- The fixed core of a small outrunner motor: it holds the stator and both shaft bearings, and bolts to a flat arm.
- Datum: arm's top face, z = 0, on the shaft axis, in mm.
- Arm: M3 screws from below in a cross, pairs 16 and 19 apart, entering 3 deep.
- Bearings 3 × 8 × 3: lower one's outer face at z = 0, upper one's at z = 11.2.
- Stator pack: bore 10, height 4.2, underside at z = 7. Wire links hang to z = 4.9 between radii 7.9 and 8.5.
- The rotor's rim, 27.9 across, turns above z = 5.3.
- Three 1.8 leads leave sideways, just above the arm.
- Loads: thrust 4.3 N up, torque 0.05 N m, a knock of 20 N down.
- The windings run hot and need air. Dusty outdoor use.
- Yearly need: 8,000.

Both bearing seats and the stator's tube must share one axis, because the magnets run close to the teeth. That calls for a turned piece. 6061 is light, machines cleanly and carries heat from the stator to the arm.

The seats are bored 7.988 mm for a press fit, on either side of a 6.5 mm shoulder, so each bearing stops at its depth. The tube is 9.96 mm outside, which leaves a thin film for adhesive under the stator; a ledge of 11.6 mm sets the stator's height at z = 7.

The disc is 27 mm across and 4.5 mm thick, 0.8 mm below the turning rim and 0.4 mm below the wire links. Four milled notches, 7 mm wide and 3.4 mm high, open through the disc. One passes the three leads side by side (5.4 mm), and the others let air in under the coils. The M3 threads lie between them. A shallow groove runs round the edge.

CAD program (CadQuery, mm):

```python
"""Motor base."""

import math
import cadquery as cq

M3 = 3
BREAK = 0.3
MOUNT = [(r * math.cos(math.radians(a)), r * math.sin(math.radians(a))) for r, a in ((8, 45), (9.5, 135), (8, 225), (9.5, 315))]  # 16 x 19 M3 motor mount
BASE_D, BASE_H, BASE_BORE, LEDGE_D, BASE_GROOVE_Z, BASE_GROOVE_W, BASE_GROOVE_D = 27, 4.5, 6.5, 11.6, 1.6, 1, 26
NOTCH_W, NOTCH_H, VENT_IN, VENT_OUT, VENT_R = 7, 3.4, 7.5, 11.5, 1.6
BEARING_D = 8
BEARING_H = 3
BEARING_SEAT_D = BEARING_D - 0.012  # N7
STATOR_BORE = 10
LAMINATION_T, LAMINATIONS, STATOR_Z = 0.35, 12, 7
STACK = LAMINATION_T * LAMINATIONS
TUBE_TOP, TUBE_D = STATOR_Z + STACK, STATOR_BORE - 0.04


BASE_TOP = [(BASE_D / 2, BASE_H - BREAK), (BASE_D / 2 - BREAK, BASE_H), (LEDGE_D / 2, BASE_H), (LEDGE_D / 2, STATOR_Z), (TUBE_D / 2, STATOR_Z), (TUBE_D / 2, TUBE_TOP - BREAK), (TUBE_D / 2 - BREAK, TUBE_TOP)]

seat, bore, r = BEARING_SEAT_D / 2, BASE_BORE / 2, BASE_D / 2
groove = [(r, BASE_GROOVE_Z), (BASE_GROOVE_D / 2, BASE_GROOVE_Z), (BASE_GROOVE_D / 2, BASE_GROOVE_Z + BASE_GROOVE_W), (r, BASE_GROOVE_Z + BASE_GROOVE_W)]
outside = [(r, 0), *groove, *BASE_TOP]
inside = [(seat + BREAK, TUBE_TOP), (seat, TUBE_TOP - BREAK), (seat, TUBE_TOP - BEARING_H), (bore, TUBE_TOP - BEARING_H), (bore, BEARING_H), (seat, BEARING_H), (seat, BREAK), (seat + BREAK, 0)]

notches = (
    cq.Workplane("XY")
    .polarArray(VENT_IN + 5, 0, 360, 4)
    .rect(10, NOTCH_W)
    .extrude(NOTCH_H)
    .edges("|Z")
    .fillet(VENT_R)
)
vents = (
    cq.Workplane("XY")
    .polarArray((VENT_IN + VENT_OUT) / 2, 0, 360, 4)
    .rect(VENT_OUT - VENT_IN, NOTCH_W)
    .extrude(BASE_H)
    .edges("|Z")
    .fillet(VENT_R)
)
mount = cq.Workplane("XY").pushPoints(MOUNT).circle(M3 / 2).extrude(BASE_H)

base = (
    cq.Workplane("XZ")
    .polyline(outside + inside)
    .close()
    .revolve(360, (0, 0, 0), (0, 1, 0))
    .cut(notches)
    .cut(vents)
    .cut(mount)
)

result = base
```
